One of two shells that make a toy robot's upper arm; 200,000 a year. It hangs in the shoulder armour and carries the forearm, which a child twists against about 0.1 N m.

Datum: shoulder centre, on the seam between the shells; X is negative outward, Y up.

- Armour: a round opening for a 37 mm ball centred at X -23.4, Y -7.3. Its 5 mm screw bosses cross the seam at (-8, -18.5) and (-35, 12.3); the shoulders round them stand 3 mm apart, shared by both shells.
- Clutch: 12 mm round, along X from the centre out to -21.4. It must turn freely. Its fixed ring, 19 mm square, ends at -6.5.
- Forearm: its axis starts at (-29.9, -33.9) and runs down, leaning 13° back toward the shoulder. Its bearing is 13.25 mm in bore and 7.3 long, with a chamber 17.06 mm across from 1.8 to 5.5 mm down for a 13 x 2 O-ring. It closes round the arm's end.

The O-ring can supply the twisting friction, if the arm squeezes it. The elbow is a 13 mm barrel, half of it on this shell, swelling to 13.7 mm at the ring. That leaves 1.68 mm for the 2 mm cord. Below the bearing a 14.8 mm flange stops the forearm from pulling off.

Upward, a neck widens into the 37 mm ball that fills the armour's opening. The ball is cut off at X -13, short of the clutch ring, and a channel 13.4 mm wide clears the clutch's spring and washer.

Two lugs, 1.5 mm thick, lie on the seam with 5.3 mm holes for the armour's bosses. The ball's hollow cuts into the lower one: its hole is left open by 2.3 mm, too little for the 5 mm boss to slip out, and its root is only 1.6 mm wide. The upper lug, 8.2 mm wide, can bear the forearm's twist alone: this shell's half of 0.1 N m makes about 9 MPa of shear in it, and ABS bears over 20. With the other shell they fill the 3 mm gap, so the armour's screws clamp the arm and it needs none of its own.

All of this opens square to the seam, so a two-plate mould does it. The material is ABS, with 1.8 mm walls in the ball.

CAD program (CadQuery, mm):

```python
"""Upper arm other half."""

import math
import cadquery as cq

WALL = 1.8
THIN = 1.6  # wall of the smaller shells
DRAFT = 1
FAR = 45
BOSS = 5
SHOULDER_AT, SHOULDER_TILT = (42, 216), 15  # x, z; the axis rises outward
ELBOW_AT, ELBOW_TILT = (79.6, 191), 2  # x, z
ARMOUR_SCREWS, LUG = [(8, -18.5, 0), (35, 12.3, 0), (21, 16.8, 0)], 1.5  # the armour's bosses; the arm's two lugs sit on the first two
BALL_AT, BALL_D, BALL_CUT = (23.4, -7.3), 37, 13
ARM_NECK = ((0.3, -8.3, 8.3, 8.3, 2), (5, -10, 6.6, 8.5, 2), (10, -14.5, 4.6, 9.5, 2), (17, -19, 2, 11, 2))  # up from the elbow
CRANK_END = 18.5
CLUTCH_SPRING_D = 11.8
FOREARM = ((-48, 22.5, 22.5, 2.1), (-37, 22.7, 22.7, 2.1), (-20, 20.8, 20.8, 2.1), (-10, 17.5, 17.5, 2.1), (-6.8, 14.2, 14.2, 2.1), (-5.5, 11.8, 11.8, 2.1))
JOURNAL = 13
ELBOW_FLANGE = 14.8
CORD, CORD_ROOM = 2, 1.65  # of the O-rings whose friction holds them, free and squeezed


def tan(degrees):
    return math.tan(math.radians(degrees))


def polar(radius, degrees, about=(0, 0)):
    return about[0] + radius * math.cos(math.radians(degrees)), about[1] + radius * math.sin(math.radians(degrees))


def oblong(x0, x1, y0, y1):
    return [(x0, y0), (x1, y0), (x1, y1), (x0, y1)]


def lying(profile, degrees):
    """The profile (radius, z) revolved, lying in the parting toward degrees, with its seam underneath."""
    x, y = polar(1, degrees)
    plane = cq.Plane(origin=(0, 0, 0), xDir=(0, 0, -1), normal=(y, -x, 0))
    return cq.Workplane(plane).polyline(profile).close().revolve(360, (0, 0), (0, 1))


def lever(a, ra, b, rb, height):
    """Two round ends and the web between them."""
    way = math.degrees(math.atan2(b[1] - a[1], b[0] - a[0]))
    side = math.degrees(math.acos((ra - rb) / math.dist(a, b)))
    one = [polar(ra, way + t, a) for t in (side, 180, -side)]
    two = [polar(rb, way + t, b) for t in (-side, 0, side)]
    return (
        cq.Workplane("XY")
        .moveTo(*one[0])
        .threePointArc(one[1], one[2])
        .lineTo(*two[0])
        .threePointArc(two[1], two[2])
        .close()
        .extrude(height)
    )


def running(steps):
    """The running totals, from 0."""
    totals = [0]
    for step in steps:
        totals.append(totals[-1] + step)
    return totals


def span(run, s):
    """Index of the last running total that is not beyond s."""
    return sum(r <= s for r in run) - 1


def even(rows, count):
    """Rows at even steps, on curves that pass through the given ones and never overshoot them."""
    steps = [math.hypot(b[0] - a[0], max(abs(v - u) for u, v in zip(a[1:4], b[1:4]))) for a, b in zip(rows, rows[1:])]
    rates = [[(v - u) / h for u, v in zip(a, b)] for a, b, h in zip(rows, rows[1:], steps)]
    slopes = [rates[0], *([2 * p * q / (p + q) if p * q > 0 else 0 for p, q in zip(a, b)] for a, b in zip(rates, rates[1:])), rates[-1]]
    run, out = running(steps), []
    for i in range(count):
        s = i * run[-1] / (count - 1)
        k = min(span(run, s), len(steps) - 1)
        h = steps[k]
        t = (s - run[k]) / h
        out.append([(1 + 2 * t) * (1 - t) ** 2 * a + t * (1 - t) ** 2 * h * p + t * t * (3 - 2 * t) * b + t * t * (t - 1) * h * q
                    for a, b, p, q in zip(rows[k], rows[k + 1], slopes[k], slopes[k + 1])])
    return out


def set_in(rows, inset):
    """The rows of the surface that lies inset below the given one."""
    fine, out = even(rows, 600), []
    low, high = rows[0][0] + 0.98 * inset, rows[-1][0] - 0.98 * inset
    for y in [low + (r[0] - rows[0][0]) * (high - low) / (rows[-1][0] - rows[0][0]) for r in fine[::12] + fine[-1:]]:
        near = [(r, math.sqrt(inset ** 2 - (r[0] - y) ** 2)) for r in fine if abs(r[0] - y) < inset]
        out.append((y, max(r[1] + d for r, d in near), min(r[2] - d for r, d in near), min(r[3] - d for r, d in near), near[len(near) // 2][0][4]))
    return out


def section(row, slope, shear, base):
    """Half an outline at height y, x0 to x1 wide and deep from the parting; the fullness is 2 for an ellipse."""
    y, x0, x1, deep, fullness = row
    half = (x1 - x0) / 2
    lean = min(slope * deep, 0.6 * half)
    n = 2 / fullness
    turns = [k * math.pi / 240 for k in range(241)]
    rise = [math.sin(t) ** n if 0 < k < 240 else 0 for k, t in enumerate(turns)]
    fine = [complex(x0 + half + (half - lean * r) * math.copysign(abs(math.cos(t)) ** n, math.cos(t)), base + (deep - base) * r) for t, r in zip(turns, rise)]
    run = running(abs(b - a) for a, b in zip(fine, fine[1:]))
    points = [fine[0]]
    for k in range(1, 14):
        s = run[-1] * k / 14
        i = span(run, s)
        points.append(fine[i] + (fine[i + 1] - fine[i]) * (s - run[i]) / (run[i + 1] - run[i]))
    points.append(fine[-1])
    ways = [cq.Vector(-lean, -way * shear * deep, way * deep).normalized() * (run[-1] / 14) for way in (1, -1)]
    curve = cq.Edge.makeSpline(
        [cq.Vector(p.real, y - shear * p.imag, p.imag) for p in points],
        tangents=ways,
        parameters=list(range(15)),
        scale=False,
    )
    return cq.Wire.assembleEdges([curve, cq.Edge.makeLine(curve.endPoint(), curve.startPoint())])


def skin(rows, inset=0, base=0):
    """A drafted half body lofted along Y through rows of (y, x0, x1, depth, fullness), from the plane Z = base."""
    count = max(2 * len(rows), 12)
    rows = even(set_in(rows, inset) if inset else rows, count)
    near = [(rows[max(k - 1, 0)], rows[min(k + 1, count - 1)]) for k in range(count)]
    steep = [min(math.hypot(1, max(abs(b[1] - a[1]), abs(b[2] - a[2])) / (b[0] - a[0])), 4) for a, b in near]
    sections = [section(r, tan(1.5) * s, tan(DRAFT) * (2 * k / (count - 1) - 1), base) for k, (r, s) in enumerate(zip(rows, steep))]
    floor, *others = sorted(cq.Solid.makeLoft(sections).Faces(), key=lambda f: f.Center().z)
    flat = cq.Face.makeFromWires(floor.outerWire())  # a true plane in the parting
    return cq.Solid.makeSolid(cq.Shell.makeShell([flat, *others])).fix()


def above(body):
    return body.intersect(cq.Workplane("XY").box(600, 600, 2 * FAR, centered=(True, True, False)))


SHOULDER_AXIS = cq.Location((*SHOULDER_AT, 0), (0, 0, 1), SHOULDER_TILT)  # from here X runs outward along the shoulder's axis, Y up across it
ELBOW_AXIS = cq.Location((*ELBOW_AT, 0), (0, 0, 1), ELBOW_TILT)


def ball(d):
    return cq.Workplane(cq.Plane(origin=(*BALL_AT, 0), xDir=(0, 0, -1), normal=(-1, 0, 0))).sphere(d / 2)


ELBOW_DEPTH = -FOREARM[-1][0] + WALL  # of the bearing in the forearm's top
ELBOW_RING = -ELBOW_DEPTH / 2

elbow = SHOULDER_AXIS.inverse * ELBOW_AXIS
r, flange, under = JOURNAL / 2, ELBOW_FLANGE / 2, -ELBOW_DEPTH - 0.25
lugs, swell = [p[:2] for p in ARMOUR_SCREWS[:2]], r + CORD - CORD_ROOM
barrel = [(r, ELBOW_RING - 1.5), (swell, ELBOW_RING - 0.9), (swell, ELBOW_RING + 0.9), (r, ELBOW_RING + 1.5)]  # squeezes the O-ring
journal = above(lying([(0, under - 2.1), (flange, under - 2), (flange, under - 0.05), (r, under), *barrel, (r, 1), (0, 1)], 90))

ball_side = (
    cq.Workplane("XY")
    .workplane(offset=-1)
    .polyline(oblong(BALL_CUT, 80, -60, 60))
    .close()
    .extrude(FAR + 1, taper=DRAFT)
)

outside = (
    above(ball(BALL_D))
    .intersect(ball_side)
    .union(skin(ARM_NECK).moved(elbow))
    .union(journal.val().moved(elbow))
    .union(lever(lugs[0], 4.1, (BALL_CUT + 3, -18), 4.2, LUG))
    .union(lever(lugs[1], 4.1, (31, 6), 4.2, LUG))
)

hollow = (
    ball(BALL_D - 2 * WALL)
    .union(skin(ARM_NECK, WALL, -0.5).moved(elbow))
    .union(lying(oblong(0, r - THIN, -12, 4), 90).val().moved(elbow))
    .union(lying(oblong(0, CLUTCH_SPRING_D / 2 + 0.8, 0, CRANK_END), 0))
    .union(cq.Workplane("XY").workplane(offset=-1).pushPoints(lugs).circle((BOSS + 0.3) / 2).extrude(LUG + 2))
)

# A shell is its outside form less the form of its core.
result = outside.cut(hollow).mirror("YZ")
```
